- Carries an outer-rotor motor's magnet ring on the shaft of a robot joint. Heights from the front of a 13 mm shim on the shaft, z 0, against which the hub is clamped.
- Magnet ring: 64.2 mm bore, 66.6 outside, front end at z −0.3, with two opposite tabs 3 wide and 0.8 high. Its bore is free of magnets for the last 1.8 mm.
- Stator below: core 60 mm across, up to z −2.1; windings reach z −0.1 between radius 20 and 28.3.
- Shaft: 20 teeth of module 0.6, turned to 12.02 mm, ending at a 13.2 mm shoulder at z 2.4.
- Fixed sheet from z 1.9 to 2.2, with a 16.5 mm hole; grease in front of it should stay there.
- 1.4 N·m peak, 2,016 rpm; 1,000 a year.

Between windings and sheet there are 2 mm, and the hub turns in them. Its web is 1.2 mm thick, from z 0.3 to 1.5, and keeps 0.4 mm on each side. I use 7075-T6, strong and light in so thin a disc, turned and bored from bar, then milled and broached.

At the rim a spigot of 64.16 mm enters the magnet ring by 1.6 mm and centres it, with 0.02 mm all round for the bond. Two notches take the tabs, so torque does not rest on the bond alone: 1.4 / 0.0329 / 2 = 21 N on each.

The spline is 2.4 mm long. It carries 1.4 / 0.0057 = 246 N on 20 teeth, about 12 MPa, which aluminium bears easily.

A 16 mm neck runs through the sheet with a gap of 0.25 mm, which holds grease back without rubbing.

The model, in CadQuery:

```python
"""Rotor hub."""

import math
import cadquery as cq

CAP_H = 8.5
EDGE = 0.3
SEAM = 0.2
SPIGOT_PLAY = 0.04  # shaft under hole, also the gap for a bond
ROTOR_BEARING = (8, 16, 5, 10.6)  # 688 ZZ, clearance MC4
WAVE_FITTED = 0.5
MODULE, PRESSURE_ANGLE = 0.6, 20
SUN_TEETH = 20
TOOTH_THIN = 0.025  # off each tooth of the shaft; the hub's hole follows it
SPLINE_D, SPLINE_BORE = MODULE * SUN_TEETH, MODULE * (SUN_TEETH - 2)  # a sun's teeth, turned down, are its spline
STATOR_D = 60
STATOR_L = 10
END_TURN = 2
MAGNET_T = 1.7
AIR_GAP = 0.4
ROTOR_D, YOKE_L, YOKE_SKIRT = 66.6, 12.3, 0.5
YOKE_BORE = STATOR_D + 2 * (AIR_GAP + MAGNET_T)
TAB_W, TAB_H = 3, 0.8  # two tabs on the yoke drive the hub
MOTOR_GAP = 0.4  # under and over the end turns
SOCKET_BOARD_T = 1.6
DRIVE_BOARD_T = 1
SPACER_L = 1.5
ENCODER_H = 1.1
ENCODER_GAP = 1
BAY_ROOM = 1.6
BULKHEAD_T = 1.5
SNAP_T = 1
SHIM_T = 0.5
HUB_L, HUB_WEB, HUB_BOSS_D, HUB_WEB_D, HUB_CAVITY_D, HUB_SPIGOT_L = 2.4, 1.2, 20, 63, 60.8, 1.6
HUB_NECK_D = 16  # runs in the partition as a gap seal
HOLDER_H = 3.5
Z_HOUSING = CAP_H
Z_BUS = Z_HOUSING + 3.2  # all Z_ heights are from the joint's rear end; the hub's own are counted from Z_HUB
Z_SOCKET_BOARD = Z_BUS - SOCKET_BOARD_T / 2
Z_DRIVE_BOARD = Z_SOCKET_BOARD + SOCKET_BOARD_T + SPACER_L
Z_LEDGE = Z_DRIVE_BOARD + DRIVE_BOARD_T
Z_BULKHEAD = Z_LEDGE + BAY_ROOM
Z_POCKET = Z_BULKHEAD + BULKHEAD_T
Z_STATOR = Z_POCKET + MOTOR_GAP + END_TURN
Z_HOLDER = Z_LEDGE + ENCODER_H + ENCODER_GAP
Z_REAR_BEARING = Z_HOLDER + HOLDER_H
Z_WAVE = Z_REAR_BEARING + ROTOR_BEARING[2]
Z_SNAP = Z_WAVE + WAVE_FITTED
Z_FRONT_BEARING = Z_SNAP + SNAP_T
Z_SLEEVE = Z_FRONT_BEARING + ROTOR_BEARING[2]
Z_HUB = Z_SLEEVE + SHIM_T
Z_YOKE = Z_STATOR - YOKE_SKIRT


def polar(radius, degrees):
    a = math.radians(degrees)
    return (radius * math.cos(a), radius * math.sin(a))


def chamfered(corners):
    points = []
    for k, (r, z, *size) in enumerate(corners):
        for other in (corners[k - 1], corners[(k + 1) % len(corners)]) if size else ():
            share = size[0] / math.dist((r, z), other[:2])
            points.append((r + (other[0] - r) * share, z + (other[1] - z) * share))
        points += [] if size else [(r, z)]
    return points


HUB_FLANGE_Z, HUB_WEB_Z = Z_YOKE + YOKE_L - Z_HUB, Z_STATOR + STATOR_L + END_TURN + MOTOR_GAP - Z_HUB
HUB_SECTION = [
    (SPLINE_BORE / 2, 0), (HUB_CAVITY_D / 2, 0), (HUB_CAVITY_D / 2, HUB_FLANGE_Z - HUB_SPIGOT_L),
    ((YOKE_BORE - SPIGOT_PLAY) / 2, HUB_FLANGE_Z - HUB_SPIGOT_L, EDGE), ((YOKE_BORE - SPIGOT_PLAY) / 2, HUB_FLANGE_Z),
    (ROTOR_D / 2, HUB_FLANGE_Z), (ROTOR_D / 2, HUB_FLANGE_Z + TAB_H), (HUB_WEB_D / 2, HUB_FLANGE_Z + TAB_H),
    (HUB_WEB_D / 2, HUB_WEB_Z + HUB_WEB, EDGE), (HUB_NECK_D / 2, HUB_WEB_Z + HUB_WEB), (HUB_NECK_D / 2, HUB_L, SEAM), (SPLINE_BORE / 2, HUB_L, EDGE)]
SPLINE_FORM = (SUN_TEETH, SPLINE_BORE / 2 - 0.05, SPLINE_D / 2, TOOTH_THIN)  # teeth, root radius, tip radius, thinning; a broached hole is the gear that would fill it


def flank(form):
    """(radius, degrees from the tooth's middle) up an involute flank, which is radial under the base circle."""
    teeth, root, tip, thin = form
    pressure = math.radians(PRESSURE_ANGLE)
    base = MODULE * teeth / 2 * math.cos(pressure)
    points = []
    for radius in (root, base, (base + tip) / 2, tip):
        roll = math.acos(min(base / radius, 1))
        half = (math.pi / 2 - thin / MODULE) / teeth + math.tan(pressure) - pressure - math.tan(roll) + roll
        points.append((radius, math.degrees(half)))
    return points


def gear_outline(form):
    """All teeth of a form; the first points along x."""
    teeth, root, tip, _ = form
    pitch, side = 360 / teeth, flank(form)
    outline = cq.Workplane("XY").moveTo(*polar(root, -side[0][1]))
    for middle in (k * pitch for k in range(teeth)):
        rising, falling = ([polar(r, middle + way * half) for r, half in side] for way in (-1, 1))
        outline = (
            outline.lineTo(*rising[1])
            .threePointArc(rising[2], rising[3])
            .threePointArc(polar(tip, middle), falling[3])
            .threePointArc(falling[2], falling[1])
            .lineTo(*falling[0])
            .threePointArc(polar(root, middle + pitch / 2), polar(root, middle + pitch - side[0][1]))
        )
    return outline.close()


hub = cq.Workplane("XZ").polyline(chamfered(HUB_SECTION)).close().revolve(360, (0, 0, 0), (0, 1, 0))

# room for the end turns
end_turn_room = cq.Workplane("XY").circle(HUB_CAVITY_D / 2).circle(HUB_BOSS_D / 2).extrude(HUB_WEB_Z)

# notches for the yoke's tabs
notches = (
    cq.Workplane("XY", origin=(0, 0, HUB_FLANGE_Z))
    .pushPoints([(HUB_WEB_D / 2 + TAB_W, 0), (-HUB_WEB_D / 2 - TAB_W, 0)])
    .rect(2 * TAB_W, TAB_W + 0.1)
    .extrude(TAB_H)
    .edges("|Z")
    .fillet(1)
)

spline = gear_outline(SPLINE_FORM).extrude(HUB_L)

result = hub.cut(end_turn_room).cut(notches).cut(spline)
```
